A metal saw clamps its stock with a double-acting oil cylinder. This part is the piston.

- Runs in a honed steel tube, bore 50 mm, over a 305 mm stroke.
- Sits on the rod's 15.96 mm stud, which is 30 mm long from a 28 mm shoulder to the bearing face of an M16 nut. It is fitted from the nut's end.
- An O-ring at the middle of the stud stands out to about 17 mm before it is covered.
- Oil at 35 bar acts on either side: about 6.9 kN toward the shoulder and 4.7 kN toward the nut.
- Must seal in both directions and must not score the tube.
- Mineral oil, workshop temperature.
- 300 a year.

The piston has to seal both ways and rub on a steel bore, so I turn it from continuously cast iron bar, which runs well on oiled steel and is sound enough to hold pressure.

The outside is 49.92 mm, 0.08 under the bore. Two grooves, each 8 mm wide with a 40 mm floor, take standard 50 x 40 x 7 U-cups, one facing each way. A 6 mm land between them backs both seals. Grooves of 7 mm would leave the 7 mm cups no play endways, so a cup could jam and fail to seal.

The length is 30 mm, to fill the stud between shoulder and nut. The 16 mm bore opens to 18 mm over the last 3 mm at the shoulder end. That end goes on first, and the cone squeezes the O-ring in. It slopes 18 degrees to the axis, where 15 to 20 is usual; a cone only 2 mm long would slope 27 degrees and might cut the ring.

The shoulder bears on the ring between 18 and 28 mm, about 360 mm². At 6.9 kN that is 19 N/mm² from the oil. The nut's pull comes on top: if it is tightened to 30 kN, the ring carries up to 37 kN, about 100 N/mm², still well under the 600 N/mm² or more that grey iron stands in compression. The part is oiled, not painted, as every face works in oil.

The part in build123d (millimetres):

```python
"""Vise piston. z = 0 is the nut's end; the shoulder's end is z = 30."""

import math
from build123d import *

VISE_BORE = 50
VISE_PISTON_H = 30
VISE_PISTON_SEALS = (4, 18)
VISE_STUD = 16
CUP_H = 7
CUP_PLAY = 1  # endways, in the groove
CUP_W = 5
CUT = Mode.SUBTRACT


def round_corners(outline, corners):
    for r in sorted({c[2] for c in corners if len(c) > 2 and c[2]}):
        vertices = outline.vertices()
        fillet([min(vertices, key=lambda v: math.dist((v.X, v.Y), c[:2])) for c in corners if c[2:] == (r,)], r)


def turned(profile, mode=Mode.ADD):
    """A closed profile of (diameter, z) or (diameter, z, radius), revolved about z."""
    corners = [(d / 2, *rest) for d, *rest in profile]
    with BuildSketch(Plane.XZ) as section:
        Polygon(*[c[:2] for c in corners], align=None)
        round_corners(section, corners)
    revolve(section.sketch, Axis.Z, mode=mode)


def stepped(start, *steps, lead=1):
    """A shaft along z of steps (diameter, end), chamfered at both ends."""
    ends = [start, *(z for _, z in steps)]
    side = [(d, z) for (d, _), a, b in zip(steps, ends, ends[1:]) for z in (a, b)]
    (d0, z0), (d1, z1) = side[0], side[-1]
    turned([(0, z0), (d0 - 2 * lead, z0), (d0, z0 + lead), *side[1:-1], (d1, z1 - lead), (d1 - 2 * lead, z1), (0, z1)])


def ring_groove(mouth, floor, levels):
    """About z, from one diameter to the other."""
    turned(frame_of((mouth, floor), levels), CUT)


def frame_of(us, vs, r=0):
    return [(us[0], vs[0], r), (us[1], vs[0], r), (us[1], vs[1], r), (us[0], vs[1], r)]


VISE_PISTON_GROOVES = [(VISE_BORE, VISE_BORE - 2 * CUP_W, (z, z + CUP_H + CUP_PLAY)) for z in VISE_PISTON_SEALS]

with BuildPart() as piston:
    stepped(0, (VISE_BORE - 0.08, VISE_PISTON_H))
    turned([(0, 0), (VISE_STUD, 0), (VISE_STUD, VISE_PISTON_H - 3), (VISE_STUD + 2, VISE_PISTON_H), (0, VISE_PISTON_H)], CUT)
    for groove in VISE_PISTON_GROOVES:
        ring_groove(*groove)

result = piston.part
```
